Design the middle housing of a servo motor for a robot's main axes.

- Datum: the motor's mounting face and axis. The housing fills the space between a front shield at 24 mm and a rear shield at 194 mm.
- Stator: 164.85 mm across, 90 mm long, from 38 to 128 mm. It goes in from the rear and is bonded. Its front winding head is 157 mm across.
- Shield spigots, 3 mm long: 160.85 mm in front, 164.85 mm behind.
- Shield screws: four M6 at each end, at ±80 and ±49 mm from the axis.
- Each shield has an O-ring, 170.5 mm in mean diameter, that seals on the housing's end.
- Four M12 mounting screws on a 215 mm circle, at 45°, pass outside the housing. Their 18 mm heads must be reached from the rear.
- Outside: within 190 mm square.
- Torque: 90 Nm at peak. 900 a year.

Everything outside the housing is the same along its length, so an extrusion suits it. The section is a 185 mm square with a 20 mm radius flute in each corner. The flutes let the M12 heads and a key pass, and cost no milling.

The extrusion is sawn to 172 mm, faced to 170 mm at both ends, as an O-ring does not seal on a sawn face, and bored to 165 mm from the rear. The first 14 mm stay at 161 mm, which leaves a 2 mm shoulder at 38 mm. The stator is pushed against it, so its position needs no gauge, and the winding head still passes.

The thinnest wall is 10 mm, at the flats. It gives both O-rings a full, flat land. Beside each flute 10.7 mm remain.

Torque asks little of the bond: 90 Nm at 82.5 mm radius is 1,090 N on 46,700 mm², or 0.02 MPa. Heat asks far more. At 60 K above the temperature at which the bond cured, the aluminium bore would outgrow the steel stator by 0.11 mm in diameter, and holding it back puts about 5 MPa of tension on the bond. The adhesive must be one that bears this with a margin when hot. The M6 holes are blind, with 16 mm of thread in the soft alloy.

The model, in FreeCAD:

```python
"""Large motor housing."""

import math
import FreeCAD as App
import Part
from FreeCAD import Vector

side, flat, flute, pcd, bolt = 185, 50, 20, 215, 12
flange, housing = 24, 194
bore, stack = 165, (38, 128)
tie, screw = (80, 49), 6
PITCH = {6: 1}
X, Y, Z = Vector(1, 0, 0), Vector(0, 1, 0), Vector(0, 0, 1)


def corners(length, width):
    return [(i * length / 2, j * width / 2) for i, j in ((1, 1), (-1, 1), (-1, -1), (1, -1))]


def tangents(circles):
    """The straight from each circle (x, y, radius) to the next, anticlockwise; a negative radius is a hollow."""
    lines = []
    for (x0, y0, r0), (x1, y1, r1) in zip(circles, circles[1:] + circles[:1]):
        turn = math.atan2(y1 - y0, x1 - x0) - math.acos((r0 - r1) / math.hypot(x1 - x0, y1 - y0))
        out = X * math.cos(turn) + Y * math.sin(turn)
        lines.append((Vector(x0, y0, 0) + out * r0, Vector(x1, y1, 0) + out * r1))
    return lines


def outline(circles):
    lines, edges = tangents(circles), []
    for (a, b), (c, _), (x, y, r) in zip(lines, lines[1:] + lines[:1], circles[1:] + circles[:1]):
        centre = Vector(x, y, 0)
        middle = centre + ((b - centre) + (c - centre)).normalize() * abs(r)
        edges += [Part.LineSegment(a, b).toShape(), Part.Arc(b, middle, c).toShape()]
    return Part.Wire(edges)


def drilled(at, along, d, depth, thread, point=0.364):
    """A tapped hole, drilled from at; thread: its length."""
    core = round(d - PITCH[d], 1) / 2
    drill = Part.makeCylinder(core, depth, at, along)
    tip = Part.makeCone(core, 0, core * point, at + along * depth, along)
    return drill.fuse([tip, Part.makeCylinder(d / 2, thread, at, along)])


STATOR_STEP = 4  # the housing's bore is this much smaller before the stator, which is bonded against that shoulder


def quartered(circles):
    placed = []
    for k in range(4):
        for x, y, r in circles:
            p = App.Rotation(Z, 90 * k).multVec(Vector(x, y, 0))
            placed.append((p.x, p.y, r))
    return placed


def fluted():
    """The housing's section: a square whose corners are hollowed for the flange bolts."""
    edge, corner = side / 2 - 8, pcd / 2 * math.sqrt(0.5) + bolt / 3
    return quartered([(edge, flat, 8), (corner, corner, -flute), (flat, edge, 8)])


def ties(z):
    return [Vector(x, y, z) for x, y in corners(2 * tie[0], 2 * tie[1])]


blank = Part.Face(outline(fluted())).extrude(Z * (housing - flange))
blank.translate(Z * flange)

small = (bore - STATOR_STEP) / 2
body = blank.cut(Part.makeCylinder(bore / 2, housing - stack[0], Z * stack[0]))
body = body.cut(Part.makeCylinder(small, housing - flange, Z * flange))

# Edges that stand out are chamfered.
rims = [(small, flange), (small, stack[0]), (bore / 2, housing)]
edges = [e for e in body.Edges if isinstance(e.Curve, Part.Circle)
         and any(abs(e.Curve.Radius - r) < 0.01 and abs(e.Curve.Center.z - z) < 0.01 for r, z in rims)]
body = body.makeChamfer(0.5, edges)

holes = [drilled(p, way, screw, 21, 16) for z, way in ((flange, Z), (housing, Z * -1)) for p in ties(z)]

result = body.cut(holes)
Part.show(result)
```
